- Holds the pilot's camera in the nose of a racing quadcopter.
- Datum: the craft's centre on the floor, nose toward -y, z up.
- Camera: 14 mm wide, one M2 screw a side, on a crosswise axis at y = -34, z = 13. It tilts up by 25 degrees or more and weighs up to 10 g, so it pulls with 1 N in a 10 g turn.
- Posts: two, 4.5 mm across, at (±10, -18.3), from z = 7.1 to 22.6.
- Plates: a lower one with its top at z = 2.6 and an upper one with its underside at z = 22.6. The upper goes on last.
- Motor leads loop round the front of the posts up to z = 14, and must hang free.
- Propellers sweep to 14.4 mm from the centre line.
- Crashes are frequent. 500 a year.

The two plates can do the fastening: a mount that slides over the posts and reaches from plate to plate is trapped once the upper plate is on. I sinter it from PA12, a tough nylon. Powder supports the overhanging shapes, and 500 a year would not pay for a mould.

The collars have 4.7 mm bores for the 4.5 mm posts. They sit at the very top, from z = 17.6, so the motor leads pass beneath. A 2.4 mm square bridge ties them together.

Each side has a cheek 1.6 mm thick. It narrows to a 2.4 mm foot on the lower plate, so the camera cannot tip the mount down. Conical bosses come in from the cheeks and leave 14.3 mm between them. The camera slips in with 0.3 mm of play, which its screws then draw up. The cheeks end 10.2 mm from the centre line, well clear of the propellers.

The model, in CadQuery:

```python
"""Camera mount. Two collars on the posts, a bridge, and a cheek each side of the camera bay that reaches from plate to plate"""

import cadquery as cq

M2_CLEAR = 2.2
BUTTON_H = 1.1
PLATE_T = 1.5
STANDOFF_D = 4.5
NOSE_STANDOFF_L = 20
NOSE_PLATE_Z = BUTTON_H                          # the craft stands on its screw heads
ARM_Z = NOSE_PLATE_Z + PLATE_T
TOP_PLATE_Z = ARM_Z + NOSE_STANDOFF_L
POST_X = 10
ROOT_POST_Y = 18.3
MOUNT_BORE, MOUNT_D = STANDOFF_D + 0.2, 6.5
CAMERA_W, CAMERA_Y, CAMERA_Z = 14, -34, 13
CAMERA_PLAY = 0.3                                # the camera's screws draw the cheeks in
CHEEK_X, CHEEK_T, CHEEK_R, CHEEK_FOOT = 8.6, 1.6, 3.2, 2.4
CAMERA_COLLAR_H, BRIDGE_H = 5, 2.4
FRONT_ROOTS = [(s * POST_X, -ROOT_POST_Y) for s in (1, -1)]

pivot, boss_h = (CAMERA_Y, CAMERA_Z), CHEEK_X - (CAMERA_W + CAMERA_PLAY) / 2
collar_z, front, post = TOP_PLATE_Z - CAMERA_COLLAR_H, CAMERA_Y - CHEEK_R, -ROOT_POST_Y

cheek = (
    cq.Workplane("YZ", origin=(CHEEK_X, 0, 0))
    .polyline([(CAMERA_Y - CHEEK_FOOT / 2, ARM_Z), (CAMERA_Y + CHEEK_FOOT / 2, ARM_Z), (CAMERA_Y + CHEEK_R, CAMERA_Z), (post - MOUNT_D, collar_z),
               (post, collar_z), (post, TOP_PLATE_Z), (front, TOP_PLATE_Z), (front, CAMERA_Z)])
    .close()
    .extrude(CHEEK_T)
)
boss = cq.Solid.makeCone(CHEEK_R - boss_h + 0.2, CHEEK_R - 0.2, boss_h,
                         pnt=cq.Vector(CHEEK_X - boss_h, *pivot), dir=cq.Vector(1, 0, 0))
collar = cq.Workplane("XY", origin=(*FRONT_ROOTS[0], collar_z)).circle(MOUNT_D / 2).extrude(CAMERA_COLLAR_H)
bridge = cq.Workplane("XY", origin=(0, post, collar_z)).box(2 * POST_X, BRIDGE_H, BRIDGE_H, centered=(True, True, False))

post_holes = cq.Workplane("XY").pushPoints(FRONT_ROOTS).circle(MOUNT_BORE / 2).extrude(TOP_PLATE_Z + 1)
pivot_hole = cq.Workplane("YZ").pushPoints([pivot]).circle(M2_CLEAR / 2).extrude(CHEEK_X + CHEEK_T + 1, both=True)

mount = (
    cheek.union(cq.Workplane(obj=boss))
    .union(collar)
    .mirror("YZ", union=True)
    .union(bridge)
    .cut(post_holes)
    .cut(pivot_hole)
)

result = mount
```
